Chassis plate of a water-driven pool cleaner. It roofs the dirt tank, leads filtered water up to the outlet and carries the other assemblies. Datum: floor z = 0, cleaner's middle, nose to −x; mm.

- Filter screen seats at z = 66. Its tongue, 216.4 square outside and 2.6 thick, rises 5 further. The mesh, 2 below the seat, needs backing.
- Tank lid, put on from below: its rim, 222 square inside and 227 outside, rises to z = 68.5. Two latch lugs stand out from it to y = ±119, with their tops at z = 62. The lid must not go on crosswise.
- Outlet tube: 52.2 socket on the centre, z = 211 to 224. A 24 feed pipe enters it from the nose at z = 211.
- Drive case rests at z = 162.6, with 3.5 screws at (−98.5, 0), (−86, −68), (−86, 91), (0, −68), (0, 91). At (−86, −68) and (0, 91) it has a collar underneath, 3 deep and 9.2 to 9.4 across, that fits over what carries it.
- Side frames at y = ±123: 3.5 screws at x = ±55, z = 87.5 and x = ±104, z = 79 and 106; 4 mm pegs at x = ±78, z = 87.5.
- Shell: 4.2 screws from below at x = −154, y = −86, 12, 86.
- Rear panel: 3.5 screws at x = 140, y = ±103, z = 95.5, each lifting 50 N.
- Shaded, chlorinated water; 60,000 a year.

So many interfaces at 60,000 a year call for one injection moulding. I use ABS, as the deck sits in water but out of the sun.

A 2.5 mm plate at z = 90 carries a square skirt down to the screen's seat. Eight ribs, 1.9 mm thick at the root, end 0.4 mm above that seat and stop the mesh from bulging up. Their ends are notched round the tongue, so the screen's bars can't bow inward.

The riser is part of the moulding, with a 47 mm bore at its top and a notch for the feed pipe. Five cored posts carry the drive case.

At each corner a bracket takes two frame screws, 27 mm apart in height, and a rib ties it to the opposite bracket, so the frames can't splay. Of each pair of pegs, one gets a round 4.1 mm hole and the other a 5 mm slot. Two ribs behind each rear lug take the lift to the tank's wall. The mould parts under the plate, and slides form the sideways holes.

CAD program (FreeCAD, mm):

```python
"""Deck."""

import math
import FreeCAD as App
import Part
from FreeCAD import Vector

WALL = 2.5
DRAFT = 1.0
PIN_DRAFT = 0.5


def polar(r, angle, centre=(0, 0)):
    return centre[0] + r * math.cos(math.radians(angle)), centre[1] + r * math.sin(math.radians(angle))


def slope(angle):
    return math.tan(math.radians(angle))


def mirrored(points):
    """The points and their twins across the centre line."""
    return [(x, s * y) for x, y in points for s in (1, -1)]


WHEEL_X, WHEEL_R = 135, 45
FRAME_Y = 123
MODULE = 1.5
HUB_TEETH, SIDE_TEETH = 28, 42
CROSS_TEETH = 28
TRAIN_ANGLE = 33
END_GEAR = polar(MODULE * (HUB_TEETH + SIDE_TEETH) / 2, TRAIN_ANGLE, (-WHEEL_X, WHEEL_R))
HIGH_GEAR = (END_GEAR[0] / 2, END_GEAR[1] + math.sqrt((MODULE * SIDE_TEETH) ** 2 - (END_GEAR[0] / 2) ** 2))
SHAFT_Z = polar(MODULE * (CROSS_TEETH + SIDE_TEETH) / 2, 66, HIGH_GEAR)[1]
PEG_HOLE, PEG_SLOT = 4.1, 5  # of two pegs, one stands in a round hole and the other in a slot
CASE_POSTS = [(-98.5, 0), (-86, -68), (-86, 91), (0, -68), (0, 91)]
PIPE_Z = 211
PIPE_D = 24
CHIMNEY_D, CHIMNEY_Z = 52, 224
DECK_Z, DECK_NOSE_X, DECK_NOSE_HALF = 90, -163, 103
TANK_HALF, TANK_CORNER, TANK_RIM_Z = 110.5, 12, 66
LID_LIP_Z = 68.5
TANK_BORE = 2 * TANK_HALF - 4
TONGUE_T, TONGUE_H, TONGUE_PLAY, BACKING_RIBS = 2.6, 5, 0.3, 8  # the screen plugs into the deck, whose ribs back its mesh and hook its tongue
BAULK_X, BAULK_Z = 116.5, 52  # these stop the lugs of a lid that is put on crosswise
FRAME_SCREW_Z, FRAME_LUGS_X, FRAME_PEGS_X = 87.5, (-55, 55), (-78, 78)
BRACKET_X, BRACKET_Z = 104, (79, 106)  # two screws above each other keep the frames from splaying
FRAME_SCREWS = [(x, FRAME_SCREW_Z) for x in FRAME_LUGS_X] + [(s * BRACKET_X, z) for s in (-1, 1) for z in BRACKET_Z]
RIB_T = 1.9
NOSE_SCREWS = [(-154, -86), (-154, 12), (-154, 86)]
PANEL_SCREW_Y, PANEL_SCREW_Z, PANEL_SCREW_X = 103, 95.5, 140
NOSE_HOLE_PITCH = 35

TOP = App.Placement()
SIDE = App.Placement(Vector(), App.Rotation(Vector(1, 0, 0), 90))  # side views: x, z; its normal is -y
BACK = App.Placement(Vector(), App.Rotation(Vector(1, 1, 1), 120))  # rear views: y, z; its normal is +x
DECK_TOP, POST_TOP = DECK_Z + WALL, SHAFT_Z - WALL


def pins(d, z0, z1, at=((0, 0),), plane=TOP, draft=PIN_DRAFT):
    """Round bosses or core pins, d across at z0 and narrowing toward z1."""
    h = abs(z1 - z0)
    way = plane.Rotation.multVec(Vector(0, 0, math.copysign(1, z1 - z0)))
    roots = [plane.multVec(Vector(x, y, z0)) for x, y in at]
    if draft:
        return [Part.makeCone(d / 2, d / 2 - h * slope(draft), h, root, way) for root in roots]
    return [Part.makeCylinder(d / 2, h, root, way) for root in roots]


def outline(points, z0, z1, plane=TOP):
    """A straight prism through the corners, from z0 to z1 of the plane."""
    corners = [Vector(x, y, min(z0, z1)) for x, y in points]
    face = Part.Face(Part.makePolygon(corners + corners[:1]))
    return face.extrude(Vector(0, 0, abs(z1 - z0))).transformed(plane.toMatrix())


def rounded(length, width, r, at, z):
    """The wire of a rectangle with its corners rounded by r; a slot if r is half the width."""
    cx, cy = at
    x, y = length / 2 - r, width / 2 - r
    if not r:
        corners = [Vector(cx + i * x, cy + j * y, z) for i, j in ((-1, -1), (1, -1), (1, 1), (-1, 1))]
        return Part.makePolygon(corners + corners[:1])
    if y < 1e-6:
        ends = [(x, 0, -90, 90), (-x, 0, 90, 270)]
    else:
        ends = [(x, -y, -90, 0), (x, y, 0, 90), (-x, y, 90, 180), (-x, -y, 180, 270)]
    arcs = [Part.makeCircle(r, Vector(cx + i, cy + j, z), Vector(0, 0, 1), a0, a1) for i, j, a0, a1 in ends]
    edges = []
    for arc, following in zip(arcs, arcs[1:] + arcs[:1]):
        edges += [arc, Part.LineSegment(arc.Vertexes[-1].Point, following.Vertexes[0].Point).toShape()]
    return Part.Wire(edges)


def prism(length, width, r, at, z0, z1, plane=TOP, draft=0):
    """The rounded rectangle drawn from z0 to z1 of the plane, narrowing by the draft."""
    if draft:
        inset = abs(z1 - z0) * slope(draft)
        far = rounded(length - 2 * inset, width - 2 * inset, r - inset if r else 0, at, z1)
        solid = Part.makeLoft([rounded(length, width, r, at, z0), far], True, True)
    else:
        solid = Part.Face(rounded(length, width, r, at, min(z0, z1))).extrude(Vector(0, 0, abs(z1 - z0)))
    return solid.transformed(plane.toMatrix())


def block(x0, x1, y0, y1, z0, z1):
    return Part.makeBox(x1 - x0, y1 - y0, z1 - z0, Vector(x0, y0, z0))


def around(shape, count, start=0):
    return [shape.rotated(Vector(), Vector(0, 0, 1), start + 360 * k / count) for k in range(count)]


def both_sides(shape):
    return [shape, shape.mirror(Vector(), Vector(0, 1, 0))]


def chimney(grow=0.0):
    """The bore of the riser, or with grow its outside."""
    return pins(CHIMNEY_D - 2 * (WALL - grow), CHIMNEY_Z, DECK_Z, draft=-PIN_DRAFT)[0]


def tank_room():
    """The suction chamber over the screen, between the ribs that back the mesh. Their ends are notched for the screen's tongue."""
    inside = TANK_BORE - 2 * (TONGUE_T + 2 * TONGUE_PLAY)
    notch = block(-200, 200, -200, 200, 0, TANK_RIM_Z + TONGUE_H + 0.5)
    notch = notch.cut(prism(inside, inside, 0, (0, 0), TANK_RIM_Z + 0.4, DECK_Z, draft=-2))
    rib = prism(100, RIB_T, 0, (CHIMNEY_D / 2 + 50, 0), DECK_Z, TANK_RIM_Z, draft=PIN_DRAFT)
    ribs = [r.cut(notch) for r in around(rib, BACKING_RIBS, 180 / BACKING_RIBS)]
    return prism(TANK_BORE, TANK_BORE, TANK_CORNER - 2.3, (0, 0), TANK_RIM_Z, DECK_Z, draft=0.8).cut(ribs)


def deck_side_holes():
    front, rear = ((x, FRAME_SCREW_Z) for x in FRAME_PEGS_X)
    holes = []
    for side in (1, -1):
        depth = (side * FRAME_Y, side * (TANK_HALF + 0.5))
        holes += pins(2.8, *depth, FRAME_SCREWS, SIDE) + pins(PEG_HOLE, *depth, [front], SIDE)
        holes.append(prism(PEG_SLOT, PEG_HOLE, PEG_HOLE / 2, rear, *depth, SIDE, PIN_DRAFT))
        holes += [prism(3.8, BRACKET_Z[1] - BRACKET_Z[0] - 7.5, 1, (s * BRACKET_X, sum(BRACKET_Z) / 2), *depth, SIDE, PIN_DRAFT) for s in (1, -1)]
    return holes


def deck_rear_holes():
    return pins(2.8, PANEL_SCREW_X, PANEL_SCREW_X - 12, [(s * PANEL_SCREW_Y, PANEL_SCREW_Z) for s in (1, -1)], BACK)


def make_deck():
    size = 2 * TANK_HALF + 0.7
    deck = prism(size, size, TANK_CORNER, (0, 0), DECK_Z, DECK_TOP)
    nose = [(DECK_NOSE_X, 45), (DECK_NOSE_X + 3, 85), (DECK_NOSE_X + 7, DECK_NOSE_HALF), (-90, DECK_NOSE_HALF)]
    plates = [outline(nose[::-1] + [(x, -y) for x, y in nose], DECK_Z, DECK_TOP)]
    plates += [prism(63, 24, 0, at, DECK_Z, DECK_TOP) for at in mirrored([(-79.5, FRAME_Y - 12), (79.5, FRAME_Y - 12)])]
    plates += [prism(40, 20, 0, at, DECK_Z, DECK_TOP) for at in mirrored([(PANEL_SCREW_X - 20, PANEL_SCREW_Y - 3)])]
    plates.append(prism(2 * (BAULK_X + 3 - TANK_HALF), 20, 2, (TANK_HALF, 0), DECK_Z, DECK_TOP))
    deck = deck.fuse(plates).removeSplitter()
    deck = deck.fuse(prism(size, size, TANK_CORNER, (0, 0), DECK_Z, TANK_RIM_Z, draft=0.8)).removeSplitter()

    # a bracket at each corner for the side frames, and a rib across from one to the other
    for z in (BRACKET_Z[0] - 4.5, BRACKET_Z[1] + 4.5):
        corners = mirrored([(s * BRACKET_X, TANK_HALF + 7) for s in (1, -1)])
        brackets = [prism(8.6, 18, 0, at, DECK_Z, z, draft=PIN_DRAFT).common(block(-200, 200, -FRAME_Y, FRAME_Y, 0, 200)) for at in corners]
        deck = deck.fuse(brackets).removeSplitter()
    deck = deck.fuse([prism(2.2, 2 * TANK_HALF, 0, (s * BRACKET_X, 0), DECK_TOP, BRACKET_Z[1] + 3, draft=PIN_DRAFT) for s in (1, -1)]).removeSplitter()
    deck = deck.cut(tank_room())
    for s in (1, -1):
        deck = deck.fuse(prism(WALL, 14, 1, (s * BAULK_X, 0), DECK_Z, BAULK_Z, draft=PIN_DRAFT))
        deck = deck.fuse(prism(BAULK_X - TANK_HALF, RIB_T, 0, (s * (BAULK_X + TANK_HALF) / 2, 0), DECK_Z, LID_LIP_Z + 3, draft=PIN_DRAFT))
    deck = deck.removeSplitter()

    # lugs for the side frames and the rear panel
    lugs = []
    for x in FRAME_LUGS_X + FRAME_PEGS_X:
        lug = outline([(x - 4.2, DECK_Z + 1), (x - 4, FRAME_SCREW_Z - 4), (x + 4, FRAME_SCREW_Z - 4), (x + 4.2, DECK_Z + 1)], FRAME_Y, TANK_HALF - 1.8, SIDE)
        low = [e for e in lug.Edges if e.Length > 10 and e.CenterOfMass.z < FRAME_SCREW_Z - 3.9]
        lugs += both_sides(lug.makeFillet(3.5, low))
    deck = deck.fuse(lugs).removeSplitter()
    lug = prism(18, 8.4, 1, (PANEL_SCREW_X - 6, PANEL_SCREW_Y), DECK_TOP, PANEL_SCREW_Z + 4, draft=DRAFT)
    deck = deck.fuse(both_sides(lug.common(block(0, PANEL_SCREW_X, 0, 200, 0, 200)))).removeSplitter()
    ribs = [prism(40, 2.2, 0, (PANEL_SCREW_X - 33, PANEL_SCREW_Y + s * 2.6), DECK_TOP, PANEL_SCREW_Z + 4, draft=DRAFT) for s in (1, -1)]  # they carry the lift on the handle to the tank's wall
    deck = deck.fuse([r for rib in ribs for r in both_sides(rib)]).removeSplitter()

    # riser, ribs and the posts of the drive
    deck = deck.fuse([chimney(WALL)] + pins(9, POST_TOP, DECK_TOP, CASE_POSTS, draft=-1.5)).removeSplitter()
    deck = deck.fuse(around(prism(82, 1.7, 0, (66, 0), DECK_TOP, DECK_TOP + 7, draft=DRAFT), 8)).removeSplitter()
    notch = outline([(-PIPE_D / 2 - 0.5, CHIMNEY_Z + 1), (-PIPE_D / 2 - 0.1, PIPE_Z), (PIPE_D / 2 + 0.1, PIPE_Z), (PIPE_D / 2 + 0.5, CHIMNEY_Z + 1)], -40, 0, BACK)
    deck = deck.cut([chimney(), notch] + pins(PIPE_D + 0.2, -40, 0, [(0, PIPE_Z)], BACK, 0))
    deck = deck.cut(pins(8.3, DECK_Z, POST_TOP - 15.5, CASE_POSTS, draft=1.5) + pins(2.9, POST_TOP, POST_TOP - 13, CASE_POSTS))

    # nose plate: drain slots, the shell's three screw holes, and six 4 mm drain holes, four of them open at the front edge
    deck = deck.cut([prism(24, 3.6, 1.7, (-137, y), DECK_Z, DECK_TOP) for _, y in mirrored([(0, mid + side) for mid in (18, 53, 86) for side in (-6, 6)])])
    deck = deck.cut(pins(4.6, DECK_Z, DECK_TOP, NOSE_SCREWS, draft=0) + pins(4, DECK_Z, DECK_TOP, mirrored([(NOSE_SCREWS[0][0] + 2, 45)]), draft=0))
    deck = deck.cut(pins(4, DECK_Z, DECK_TOP, [(DECK_NOSE_X + max(abs(y) - 45, 0) * 0.075, y) for y in (NOSE_HOLE_PITCH * k for k in (-2, -1, 1, 2))], draft=0))
    deck = deck.cut(deck_side_holes() + deck_rear_holes())
    return deck.removeSplitter()


result = make_deck()
Part.show(result)
```
